A glass lifter's frame is turned by a hardened pinion with 17 teeth of module 4 (20°, Ø68), whose axis runs 196 mm from the frame's. We need the gear on the frame, 60 a year. It lies between a welded steel plate and the inner race of a slewing ring with a bore of 176 mm. Twelve M8 screws on Ø200, the first at 15°, clamp race, gear and plate together. Two 8 mm dowels on the same circle, opposite each other and each midway between two screws, must sit fast in the gear and locate both neighbours. The pinion's teeth are 20 mm long and begin 3 mm beyond the gear's seat on the plate. Rated torque on the gear is 540 N m, at about one turn a minute, greased, outdoors.

A distance of 196 mm at module 4 asks for 98 teeth in all, so the gear gets 81. The tooth force is 540/0.162 = 3.3 kN. With a thickness of 19 mm, 16 mm of the teeth mesh. The flanks then see about 190 × √(6.25 × 3,300/(16 × 68) × 1.21) = 910 MPa, too much for soft C45, so the teeth are induction hardened after hobbing.

The blank is laser-cut with a bore of 176 mm, to match the race. Six curved windows, 26 mm wide, take out weight where nothing is clamped. They leave 13 mm of rim under the teeth and spokes at least 24 mm wide.

Hardening distorts the ring, so faces and dowel holes are ground afterwards. The dowel holes are 0.03 mm under 8 mm and grip the dowels. The screw holes are 9 mm, since the dowels locate. The teeth are thinned by 0.15 mm for backlash, so no setting is needed at assembly.

The part in CadQuery (millimetres):

```python
"""Ring gear."""

from math import acos, cos, pi, radians, sin, tan
import cadquery as cq

CLEAR = {3: 3.4, 4: 4.5, 5: 5.5, 6: 6.6, 8: 9, 10: 11, 12: 13.5}  # ISO 273 clearance holes
PRESS = 0.03  # by which both dowel holes are tight
MODULE = 4
GEAR_TEETH = 81
PRESSURE_ANGLE = 20
BACKLASH = 0.15
GEAR_FILLET = 1.2
GEAR_T, GEAR_BORE, GEAR_WINDOWS, GEAR_WINDOW_R, GEAR_WINDOW_W, GEAR_WINDOW_ARC = 19, 176, 6, 131, 26, 38
INNER_CIRCLE = 200
INNER_SCREWS = 12
INNER_START = 15
DOWEL_D = 8


def polar(r, a):
    return cq.Vector(r * cos(a), r * sin(a))


def on_circle(d, count, start=0):
    return [(d / 2 * cos(a), d / 2 * sin(a)) for a in (radians(start + k * 360 / count) for k in range(count))]


def gear_outline(teeth, blend):
    """Involute teeth, the first on +x."""
    pitch_r = MODULE * teeth / 2
    base, tip, root = pitch_r * cos(radians(PRESSURE_ANGLE)), pitch_r + MODULE, pitch_r - 1.25 * MODULE
    involute = lambda r: tan(acos(base / r)) - acos(base / r)
    half = lambda r: (pi * MODULE / 2 - BACKLASH) / (2 * pitch_r) + involute(pitch_r) - involute(r)
    foot, step = root + blend, 2 * pi / teeth
    radii = [foot + (tip - foot) * f for f in (0, 0.1, 0.3, 0.6, 1)]
    gap = half(foot) + blend / root

    def flank(a, side):
        return cq.Edge.makeSpline([polar(r, a + side * half(r)) for r in radii])

    def fillet(a, side):
        return cq.Edge.makeThreePointArc(*[
            polar(foot - blend * sin(turn), a + side * (half(foot) + blend * (1 - cos(turn)) / root))
            for turn in (0, pi / 4, pi / 2)
        ])

    edges = []
    for a in (k * step for k in range(teeth)):
        edges += [
            fillet(a, -1),
            flank(a, -1),
            cq.Edge.makeThreePointArc(polar(tip, a - half(tip)), polar(tip, a), polar(tip, a + half(tip))),
            flank(a, 1),
            fillet(a, 1),
            cq.Edge.makeThreePointArc(polar(root, a + gap), polar(root, a + step / 2), polar(root, a + step - gap)),
        ]
    return cq.Wire.assembleEdges(edges)


INNER_HOLES = on_circle(INNER_CIRCLE, INNER_SCREWS, INNER_START)


def gear_window():
    """One arc-shaped window, centred on +x."""
    end = radians(GEAR_WINDOW_ARC / 2)
    inner, outer = GEAR_WINDOW_R - GEAR_WINDOW_W / 2, GEAR_WINDOW_R + GEAR_WINDOW_W / 2
    cap = polar(GEAR_WINDOW_R, end) + polar(GEAR_WINDOW_W / 2, end + pi / 2)
    return (
        cq.Workplane("XY")
        .moveTo(inner * cos(end), -inner * sin(end))
        .threePointArc((inner, 0), (inner * cos(end), inner * sin(end)))
        .threePointArc((cap.x, cap.y), (outer * cos(end), outer * sin(end)))
        .threePointArc((outer, 0), (outer * cos(end), -outer * sin(end)))
        .threePointArc((cap.x, -cap.y), (inner * cos(end), -inner * sin(end)))
        .close()
        .extrude(GEAR_T)
    )


def make_ring_gear():
    gear = (
        cq.Workplane("XY")
        .add(gear_outline(GEAR_TEETH, GEAR_FILLET))
        .toPending()
        .extrude(GEAR_T)
    )
    gear = gear.cut(cq.Workplane("XY").circle(GEAR_BORE / 2).extrude(GEAR_T))
    window = gear_window()
    for k in range(GEAR_WINDOWS):
        gear = gear.cut(window.rotate((0, 0, 0), (0, 0, 1), k * 360 / GEAR_WINDOWS))
    screws = cq.Workplane("XY").pushPoints(INNER_HOLES).circle(CLEAR[8] / 2).extrude(GEAR_T)
    dowels = (
        cq.Workplane("XY")
        .pushPoints(on_circle(INNER_CIRCLE, 2, 90))
        .circle((DOWEL_D - PRESS) / 2)
        .extrude(GEAR_T)
    )
    return gear.cut(screws).cut(dowels)


result = make_ring_gear()
```
